Body of a small pneumatic swivel drive, 3,000 a year. Datum: shaft axis and underside; y runs rearward.

- Two 10 mm pistons run along y at x = ±7.5, z = 10.9, and drive a 10.36 mm pinion between them.
- Stop screws, M6 × 0.5, enter from the front on the piston axes. They take 800 N blows.
- Rear plugs, 10.54 mm with a 10.94 mm head, fill y = 31.6 to 36.3, each behind an 11 × 1 circlip.
- Bearing 31 × 5 mm, underside at z = 19.5, with a 0.2 mm shim between it and the cover plate; bush 9 × 6 mm from z = 0.6.
- Cover plate, 31 mm across, on z = 24.7, with M3 screws at (11.6, -18) and (-11.6, 18).
- Mounting at y = ±22: M4 from below or M3 through, 7 mm sleeves on both faces.
- Two M3 rear ports, each feeding one rear chamber and the opposite front one, 8 bar.
- A round 4 mm switch along each side.
- Width up to 42 mm; a tool turns at z = 27.9.

Switch slots and sides run the full length, so an extrusion in 6063-T6 gives both without milling. The section is 37.4 × 27.2 mm and the body 74 mm long. Each 4.3 mm slot leaves 1.6 mm of wall to the 10 mm cylinder.

The front chambers have to be fed from the rear. A gallery under each cylinder, 3.8 mm and then 2.5 mm wide, runs forward to a short riser. Three slanted 1.8 mm drillings join the sides, and seats at the openings take pressed balls, 4 mm in the galleries and 2 mm in the risers and slanted drillings. All are drilled while the piece is still solid.

Seals must pass the pinion opening and the rear air ways during assembly. There the cylinder widens to 10.6 mm, with 15° ramps. Honing gives the seals their surface, and anodising follows.

The bearing stands on a shoulder between 31 and 27 mm, which takes the push on the shaft. The 10.6 mm pinion room guides the tooth tips before they meet the racks. Each stop thread is 6.5 mm long.

The model, in build123d:

```python
"""Housing."""

from math import acos, atan2, cos, radians, sin, sqrt, tan
from build123d import *

WIDTH, HEIGHT, SIDE_R, CORNER_R = 37.4, 27.2, 40, 0.4
FRONT, REAR = -35.7, 38.3
EDGE, LEAD = 0.2, 0.3  # broken edges and lead-in chamfers
SLOT_X, SLOT_Z, SLOT_D, SLOT_MOUTH = 15.2, 6.8, 4.3, 3.1  # C-slots for round 4 mm proximity switches
MOUNT_PITCH, MOUNT_CORE = 44, 3.3
MOUNTS = [(0, -MOUNT_PITCH / 2), (0, MOUNT_PITCH / 2)]
SLEEVE_D, SLEEVE_DEPTH = 7, 1.6
HEAD_D, HEAD_DEPTH = 6, 5.5  # room for an ISO 4762 M3 head
MOUNT_THREAD, MOUNT_THREAD_DEPTH = 4, 8
BORE_X, BORE_Z, BORE_D = 7.5, 10.9, 10  # H7, honed to Ra 0.3 for the seals
BORE_END, BORE_DRILL, REAM_SHORT = -29.2, 9.8, 0.5  # a rack meets this floor 15 degrees past its nominal end
EASED_D, RAMP_ANGLE, EASED_Y, WINDOW_HALF = 10.6, 15, 26.1, 4.9
MOUTH_D = 11
CLIP_Y = 36.3
CLIP_GROOVE_D = 11.4
CLIP_GROOVE_W = 1.1
RAMP_SLOPE = tan(radians(RAMP_ANGLE))
SEAL_RAMP, PLUG_RAMP = (EASED_D - BORE_D) / 2 / RAMP_SLOPE, (CLIP_GROOVE_D - EASED_D) / 2 / RAMP_SLOPE
PORT_Z, PORT_THREAD, PORT_DEPTH, PORT = 20, 3, 4.5, [(2.5, 14)]  # an M3 port above each plug, with room for a 7 mm throttle
WAY_D = 1.8
LINK_Y, LINK_SLANT, LINK = 30, 40, [(WAY_D, 17)]  # drilled through the plug's seat and the cylinder's roof into the port
BALL_SEAT = (1.9, 2)
GALLERY_SEAT = (3.92, 3.5)
GALLERY_X, GALLERY_Z, GALLERY = 11.2, 3.2, [GALLERY_SEAT, (3.8, 48), (2.5, 66.5)]  # the wide step guides the shank of the short drill that ends it
UPPER_Y, UPPER_Z, LOWER_Y, LOWER_Z = 28.3, 12.4, 30.4, 2.1
UPPER_SLANT, UPPER_SWEEP, UPPER_WAY = -22, 5, [BALL_SEAT, (WAY_D, 24.6)]  # swept toward the front, it passes the lower way behind 2 mm of wall
LOWER_SLANT, LOWER_WAY = 9, [BALL_SEAT, (WAY_D, 24.6)]
LEFT_SLANT, LEFT_WAY = 5, [BALL_SEAT, (WAY_D, 14.5)]  # from the left side through that gallery to the upper way's end
LEFT_Y = UPPER_Y - UPPER_WAY[-1][1] * sin(radians(UPPER_SWEEP))
RISER_Y, RISER = -27.5, [BALL_SEAT, (WAY_D, 8.5)]
PLATE_R = 15.5
PLATE_GAP = 0.3
EAR_Y, EAR_R, BLEND_R = 18, 3.9, 7
EAR_X = PLATE_R - EAR_R
EARS = [(EAR_X, -EAR_Y), (-EAR_X, EAR_Y)]
PLATE_T = 2.5
PLATE_Z = HEIGHT - PLATE_T
SCREW_D = 3
M3_CORE, SCREW_TAP_DEPTH, SCREW_DRILL_DEPTH = 2.5, 6.5, 7.5
SHIM_T = 0.2
MAIN = (20, 31, 5, 23.6, 26.4)  # slim crossed-roller ring, static load 1.29 kN radial and 2.9 kN axial
LOWER = (6, 9, 6)
MAIN_TOP = PLATE_Z - SHIM_T
MAIN_Z, BUSH_Z = MAIN_TOP - MAIN[2], 0.6
MAIN_SEAT, LOWER_SEAT = MAIN[1], LOWER[1]  # both H7
RELIEF_D, RELIEF_Z, PINION_ROOM, OUTLET_D = 27, 17, 10.6, 7.8  # the room pilots the pinion's tips before they meet the racks
STOP_D = 6


def side_x(z):
    """Half the housing's width at height z."""
    return WIDTH / 2 - SIDE_R + sqrt(SIDE_R**2 - (z - HEIGHT / 2) ** 2)


def slanted(side, y, z, slant, sweep=0):
    """Mouth and direction of a drilling that enters the right (1) or left (-1) side, slanted upward and swept toward the front."""
    return Vector(side * side_x(z), y, z), Vector(-side * cos(radians(slant)), -tan(radians(sweep)), sin(radians(slant))).normalized()


LINK_Z = BORE_Z + EASED_D / 2 - (REAR - LINK_Y) * tan(radians(LINK_SLANT))
PORTS = [(Vector(x, REAR, PORT_Z), Vector(0, -1, 0), PORT) for x in (BORE_X, -BORE_X)]
LINKS = [(Vector(x, REAR, LINK_Z), Vector(0, -cos(radians(LINK_SLANT)), sin(radians(LINK_SLANT))), LINK) for x in (BORE_X, -BORE_X)]
GALLERIES = [(Vector(x, REAR, GALLERY_Z), Vector(0, -1, 0), GALLERY) for x in (GALLERY_X, -GALLERY_X)]
PLUGGED_WAYS = [
    (*slanted(1, UPPER_Y, UPPER_Z, UPPER_SLANT, UPPER_SWEEP), UPPER_WAY),
    (*slanted(1, LOWER_Y, LOWER_Z, LOWER_SLANT), LOWER_WAY),
    (*slanted(-1, LEFT_Y, LOWER_Z, LEFT_SLANT), LEFT_WAY),
    *[(Vector(x, RISER_Y, 0), Vector(0, 0, 1), RISER) for x in (GALLERY_X, -GALLERY_X)],
]


def turned(points, plane=Plane.XY):
    """A solid of revolution about the plane's normal, from (radius, height) corners."""
    with BuildPart(mode=Mode.PRIVATE) as solid:
        with BuildSketch(Plane.XZ):
            with BuildLine():
                Polyline(*points, close=True)
            make_face()
        revolve(axis=Axis.Z)
    return plane * solid.part


def drilling(mouth, way, steps, point=118):
    """What stepped drills take away, each ending in its point."""
    slope, corners = tan(radians(90 - point / 2)), [(0, -1), (steps[0][0] / 2, -1)]
    for (d, depth), (next_d, _) in zip(steps, [*steps[1:], (0, 0)]):
        corners += [(d / 2, depth), (next_d / 2, depth + (d - next_d) / 2 * slope)]
    return turned(corners, Plane(mouth, z_dir=way))


def housing_section():
    """The extruded profile, in x and z."""
    with BuildSketch(mode=Mode.PRIVATE) as section:
        half = side_x(0)
        with BuildLine():
            Line((-half, 0), (half, 0))
            ThreePointArc((half, 0), (WIDTH / 2, HEIGHT / 2), (half, HEIGHT))
            Line((half, HEIGHT), (-half, HEIGHT))
            ThreePointArc((-half, HEIGHT), (-WIDTH / 2, HEIGHT / 2), (-half, 0))
        make_face()
        with BuildSketch(mode=Mode.SUBTRACT):
            with Locations((SLOT_X, SLOT_Z)):
                Circle(SLOT_D / 2)
                Rectangle(SLOT_D, SLOT_MOUTH, align=(Align.MIN, Align.CENTER))
            mirror(about=Plane.YZ)
        fillet([v for v in section.vertices() if abs(v.X) > SLOT_X + EDGE], CORNER_R)
    return section.sketch


def plate_outline(grow=0.0):
    """A disc with two ears: each has a straight flank along the housing's edge and a hollow one toward the middle."""
    disc, ear, blend = PLATE_R + grow, EAR_R + grow, BLEND_R - grow
    centre = Vector(*EARS[0])
    far, near = disc + blend, ear + blend
    angle = atan2(centre.Y, centre.X) - acos((far**2 + centre.length**2 - near**2) / (2 * far * centre.length))
    hollow = Vector(cos(angle), sin(angle)) * far
    on_disc, on_ear = hollow * (disc / far), centre + (hollow - centre) * (ear / near)
    with BuildSketch(mode=Mode.PRIVATE) as outline:
        with BuildLine():
            for s in (1, -1):
                Line((s * disc, 0), (s * disc, -s * EAR_Y))
                TangentArc((s * disc, -s * EAR_Y), on_ear * s, tangent=(0, -s))
                RadiusArc(on_ear * s, on_disc * s, -blend)
                RadiusArc(on_disc * s, (-s * disc, 0), disc)
        make_face()
    return outline.sketch


with BuildPart() as housing:
    with BuildSketch(Plane.XZ.offset(-REAR)):
        add(housing_section())
    extrude(amount=REAR - FRONT)
    ends = housing.faces().filter_by(Axis.Y)
    chamfer(ends.edges(), EDGE)

    # Cylinder bores with stop thread, eased window, plug seat and circlip groove
    bore, eased = BORE_D / 2, EASED_D / 2
    for x in (BORE_X, -BORE_X):
        add(turned([
            (0, FRONT), (STOP_D / 2, FRONT), (STOP_D / 2, BORE_END), (BORE_DRILL / 2, BORE_END),
            (BORE_DRILL / 2, BORE_END + REAM_SHORT), (bore, BORE_END + REAM_SHORT),
            (bore, -WINDOW_HALF - SEAL_RAMP), (eased, -WINDOW_HALF), (eased, WINDOW_HALF), (bore, WINDOW_HALF + SEAL_RAMP),
            (bore, EASED_Y - SEAL_RAMP), (eased, EASED_Y), (eased, CLIP_Y - PLUG_RAMP),
            (CLIP_GROOVE_D / 2, CLIP_Y), (CLIP_GROOVE_D / 2, CLIP_Y + CLIP_GROOVE_W),
            (MOUTH_D / 2, CLIP_Y + CLIP_GROOVE_W), (MOUTH_D / 2, REAR - LEAD), (MOUTH_D / 2 + LEAD, REAR), (0, REAR),
        ], Plane((x, 0, BORE_Z), x_dir=(0, 0, 1), z_dir=(0, 1, 0))), mode=Mode.SUBTRACT)

    # Plate pocket, bearing seats and pinion room
    with BuildSketch(Plane.XY.offset(PLATE_Z)):
        add(plate_outline(PLATE_GAP))
    extrude(amount=PLATE_T, mode=Mode.SUBTRACT)
    seat_top = BUSH_Z + LOWER[2]
    add(turned([
        (0, 0), (OUTLET_D / 2 + EDGE, 0), (OUTLET_D / 2, EDGE), (OUTLET_D / 2, BUSH_Z), (LOWER_SEAT / 2, BUSH_Z),
        (LOWER_SEAT / 2, seat_top - LEAD), (LOWER_SEAT / 2 + LEAD, seat_top), (PINION_ROOM / 2, seat_top),
        (PINION_ROOM / 2, RELIEF_Z - LEAD), (PINION_ROOM / 2 + LEAD, RELIEF_Z), (RELIEF_D / 2, RELIEF_Z),
        (RELIEF_D / 2, MAIN_Z), (MAIN_SEAT / 2, MAIN_Z), (MAIN_SEAT / 2, PLATE_Z - EDGE), (MAIN_SEAT / 2 + EDGE, PLATE_Z), (0, PLATE_Z),
    ]), mode=Mode.SUBTRACT)
    for x, y in EARS:
        add(drilling((x, y, PLATE_Z), (0, 0, -1), [(SCREW_D, SCREW_TAP_DEPTH), (M3_CORE, SCREW_DRILL_DEPTH)], 140), mode=Mode.SUBTRACT)

    # Mounting holes
    for x, y in MOUNTS:
        add(turned([
            (0, 0), (SLEEVE_D / 2 + EDGE, 0), (SLEEVE_D / 2, EDGE), (SLEEVE_D / 2, SLEEVE_DEPTH), (MOUNT_THREAD / 2, SLEEVE_DEPTH),
            (MOUNT_THREAD / 2, MOUNT_THREAD_DEPTH), (MOUNT_CORE / 2, MOUNT_THREAD_DEPTH), (MOUNT_CORE / 2, HEIGHT - HEAD_DEPTH),
            (HEAD_D / 2, HEIGHT - HEAD_DEPTH), (HEAD_D / 2, HEIGHT - SLEEVE_DEPTH), (SLEEVE_D / 2, HEIGHT - SLEEVE_DEPTH),
            (SLEEVE_D / 2, HEIGHT - EDGE), (SLEEVE_D / 2 + EDGE, HEIGHT), (0, HEIGHT),
        ], Plane((x, y, 0))), mode=Mode.SUBTRACT)

    # Air ways and port threads
    for mouth, way, steps in PORTS:
        add(drilling(mouth, way, [(PORT_THREAD, PORT_DEPTH), *steps]), mode=Mode.SUBTRACT)
    for mouth, way, steps in LINKS + GALLERIES + PLUGGED_WAYS:
        add(drilling(mouth, way, steps), mode=Mode.SUBTRACT)

result = housing.part
```
